The nut that drives a valve's rising stem is a renewable bush, screwed into an iron boss. The stem is brass with a right-handed Tr22 x 5 thread, greased, in a damp engine room. It makes three turns between open and shut and thrusts the bush upward with up to 11 kN. Taking the boss's top face as datum, there is a plain 36.2 mm bore down to −12 mm, then an M36 x 1.5 thread to −41 mm. An M6 lock screw comes in from the side at −6 mm and can reach to 16 mm from the axis. The top face is 46 mm across, and the handwheel's hub comes down to +20 mm. Fitting is from above, with a tool that must fit on the top. 1,500 are needed yearly.

Phosphor bronze runs well on a brass stem, being an unlike metal, and a round threaded piece comes straight from bar.

The stem's thread runs the full 45 mm, which is nine turns of about 150 mm² each. At 11 kN that is 8 MPa, modest for greased bronze.

The thrust is upward and would lift the flange off the boss, so the outer M36 x 1.5 thread takes it over 28 mm. The 39 mm flange, 4 mm thick, sets the depth. Between them is a 32 mm neck. The lock screw bears there, so any mark it leaves lies below the thread's crests and the bush can still be unscrewed.

Two 3.2 mm holes in the flange, 30 mm apart and 2.5 mm deep, take a face spanner with 3 mm pins. That keeps the top low, with 16 mm left under the wheel's hub.

CAD program (CadQuery, mm):

```python
"""Yoke bush."""

import math
import cadquery as cq

NECK_TOP = 94
SEAT_Z = 4
BREAK = 1
GASKET_GAP = 1.8
BOSS_BOTTOM = 80
BOSS_TOP = 121
BUSH_FLANGE_D, BUSH_FLANGE_T = 39, 4
BUSH_D = 36
BUSH_NECK_D = 32
BUSH_NECK_L = 12
SPANNER_CENTRES, SPANNER_HOLE, SPANNER_DEPTH = 30, 3.2, 2.5  # for a face spanner with 3 mm pins
LEAD = 5
FLANK = 15
NUT_BORE = 17
NUT_ROOT = 22.5
NUT_GROOVE = 1.75
SHOULDER_H = 8
SEAT_MOUTH = 60
DISC_FACE_D = 52
SOCKET_FLOOR = 12
THREAD_BOTTOM = 128
BONNET_Z = NECK_TOP + GASKET_GAP
DISC_Z = SEAT_Z + SHOULDER_H - (SEAT_MOUTH - DISC_FACE_D) / 2
STEM_Z = DISC_Z + SOCKET_FLOOR
BUSH_Z = BONNET_Z + BOSS_TOP
BUSH_L = BOSS_TOP - BOSS_BOTTOM
NUT_START = STEM_Z + THREAD_BOTTOM - BUSH_Z  # the bush's grooves lie half a lead off the stem's
SPANNER_PINS = [(0, -SPANNER_CENTRES / 2), (0, SPANNER_CENTRES / 2)]
BUSH_THREAD = [(BUSH_D / 2 - BREAK, -BUSH_L), (BUSH_D / 2, BREAK - BUSH_L), (BUSH_D / 2, -BUSH_NECK_L - BREAK),
               (BUSH_NECK_D / 2, -BUSH_NECK_L - BREAK), (BUSH_NECK_D / 2, 0)]  # M36 x 1.5
BUSH_FLANGE = [(BUSH_FLANGE_D / 2, 0), (BUSH_FLANGE_D / 2, BUSH_FLANGE_T - BREAK), (BUSH_FLANGE_D / 2 - BREAK, BUSH_FLANGE_T)]


def thread_grooves(root, mouth, width, start, end):
    """The turns of a trapezoidal groove between two diameters, from its middle at height start on +x."""
    wide = width + abs(mouth - root) * math.tan(math.radians(FLANK))
    section = [(root / 2, -width / 2), (mouth / 2, -wide / 2), (mouth / 2, wide / 2), (root / 2, width / 2)]
    helix = cq.Wire.makeHelix(LEAD, LEAD, root / 2)
    turn = cq.Workplane("XZ").polyline(section).close().sweep(helix, isFrenet=True)
    return [turn.translate((0, 0, start + k * LEAD)).val() for k in range(math.ceil((end - start) / LEAD))]


bush = (
    cq.Workplane("XZ")
    .polyline([(NUT_BORE / 2, -BUSH_L), *BUSH_THREAD, *BUSH_FLANGE, (NUT_BORE / 2, BUSH_FLANGE_T)])
    .close()
    .revolve(360, (0, 0), (0, 1))
)
grooves = thread_grooves(NUT_ROOT, NUT_BORE - 1, NUT_GROOVE, NUT_START, BUSH_FLANGE_T + LEAD / 2)
bush = cq.Workplane(obj=bush.val().cut(*grooves))
bush = (
    bush.copyWorkplane(cq.Workplane("XY", origin=(0, 0, BUSH_FLANGE_T)))
    .pushPoints(SPANNER_PINS)
    .hole(SPANNER_HOLE, SPANNER_DEPTH)
)

result = bush
```
